- One sheet of a 4 mm high stator core for a small single-phase fan motor, 9,500 rpm.
- The core is glued on a tube of Ø6.6.
- Outside it turns a four-pole magnet ring of Ø18 bore, which sends 11.7 µWb through each pole. The mean air gap should be about 0.4.
- The rotor must never park where it has no starting torque, and must always start the same way.
- Four coils, each needing a space 2.2 long and 1.6 thick beside its tooth. Insulation of 0.65 lies between coil and steel on all sides.
- Coils are wound in place from outside.
- The core must handle as one piece before winding.
- The insulator under the core has two pits, Ø1.2 and 0.3 deep, at radius 4.8 on opposite teeth. The insulator above it has none.
- Two cores a fan, 300,000 fans a year.

At 317 Hz thin sheet keeps the core loss down, and M400-50A strip comes 0.5 mm thick with its insulating film. Eight sheets make a core, so the year needs 4.8 million. That justifies a progressive die.

Four teeth, 2.2 mm wide, carry 11.7 µWb / (2.2 × 4 mm²) = 1.3 T. The yoke is 0.975 mm wide and takes half of it, about 1.5 T. Shoes start at radius 7.8, which leaves the coils their 2.2 mm, and gaps of 1.8 mm between them let the wire in.

Each pole face has a radius of 8.6 mm but lies 0.12 mm off centre, all in the same turning sense. The air gap tapers across it, and the rotor parks to one side.

Two half-sheared pegs, 1 mm across, press 0.25 mm deep into the next sheet with 0.02 mm of grip. They lock the stack and keep every sheet the same way up, which the taper needs. The lowest sheet's pegs stand out of the core and sink into the lower insulator's pits, so the whole core goes in one way up too.

The model, in CadQuery:

```python
"""Lamination."""

import math
import cadquery as cq

GLUE_GAP = 0.05
NECK_D = 6.6
POLES = 4
SHEET_T = 0.5
YOKE_R, TOOTH_W, SHOE_R, POLE_R, SLOT_GAP, CORE_FILLET = 4.3, 2.2, 7.8, 8.6, 1.8, 0.25
POLE_SHIFT = 0.12  # each pole face lies off centre, so the air gap tapers and the rotor starts one way
LOCK_R, LOCK_D, LOCK_H, LOCK_GRIP = 4.8, 1, 0.25, 0.02  # half-sheared pegs lock the sheets into a stack, all the same way up


def shoe_corner(r, side, shift=0.0):
    """Where an arc about (0, shift) meets the 45 degree slot edge on one side (+1 or -1) of the pole."""
    tip = SLOT_GAP / 2 ** 0.5
    a = math.pi / 4 - math.asin((tip + side * shift) / (r * 2 ** 0.5))
    return (r * math.cos(a), shift + side * r * math.sin(a))


def pole_core(outer_r, shift=0.0):
    """Yoke, teeth and pole shoes."""
    shoe = (
        cq.Workplane("XY")
        .moveTo(*shoe_corner(SHOE_R, -1))
        .threePointArc((SHOE_R, 0), shoe_corner(SHOE_R, 1))
        .lineTo(*shoe_corner(outer_r, 1, shift))
        .threePointArc((outer_r, shift), shoe_corner(outer_r, -1, shift))
        .close()
        .extrude(SHEET_T)
    )
    tooth = cq.Workplane("XY").box(SHOE_R + 0.3, TOOTH_W, SHEET_T, centered=(False, True, False))
    pole = shoe.union(tooth)
    core = cq.Workplane("XY").circle(YOKE_R).extrude(SHEET_T)
    for i in range(POLES):
        core = core.union(pole.rotate((0, 0, 0), (0, 0, 1), i * 360 / POLES))
    return core


def make_lamination():
    sheet = pole_core(POLE_R, POLE_SHIFT).edges("|Z").fillet(CORE_FILLET)
    bore = cq.Workplane("XY").circle((NECK_D + GLUE_GAP) / 2).extrude(SHEET_T)
    pegs = cq.Workplane("XY").polarArray(LOCK_R, 0, 360, 2).circle(LOCK_D / 2).extrude(-LOCK_H)
    sockets = (
        cq.Workplane("XY", origin=(0, 0, SHEET_T))
        .polarArray(LOCK_R, 0, 360, 2)
        .circle((LOCK_D - LOCK_GRIP) / 2)
        .extrude(-LOCK_H)
    )
    return sheet.cut(bore).union(pegs).cut(sockets)


result = make_lamination()
```
